- Stops a hand-thrown parking pawl in its off position, clear of the ratchet wheel.
- It stands on a 12 mm steel plate. Datum: the plate's inner face. The pawl, 12 mm thick, swings in the space 7 to 19 mm from that face.
- On the plate's outer face a gearbox lies flat, so nothing may stick out there.
- A drive chain runs with its nearest edge 24 mm from the datum.
- The hole in the plate will be cut to suit this part, so that its side meets the pawl's straight edge.
- Load: the 0.35 kg pawl dropping over, or up to 500 N if it is slammed by hand.
- Wet, dusty, 60 a year.

A short length of round bar is all this needs. The pawl's edge meets it along a line whatever way the bar is turned, so it can be welded in without being lined up.

I saw 12 mm bar to 28 mm. Ten millimetres sit in the plate, 2 mm short of its outer face, so the gearbox still lies flat. The other 18 mm stand out and back up 11 of the pawl's 12 mm, with 6 mm left to the chain. If the pawl is slammed with 500 N, at 13 mm from the plate, the bar bends with 6.5 N m, which is 38 MPa. A thinner bar would also hold, but 12 mm gives the weld something to bite on. It is painted with the plate.

The part in OpenSCAD (millimetres):

```openscad
// Pawl rest. z = 0 is the end that sits in the plate; the plate's inner face lies at z = 10.

$fn = 96;

pawl_rest = [12, 28];  // diameter, length

cylinder(d = pawl_rest[0], h = pawl_rest[1]);
```
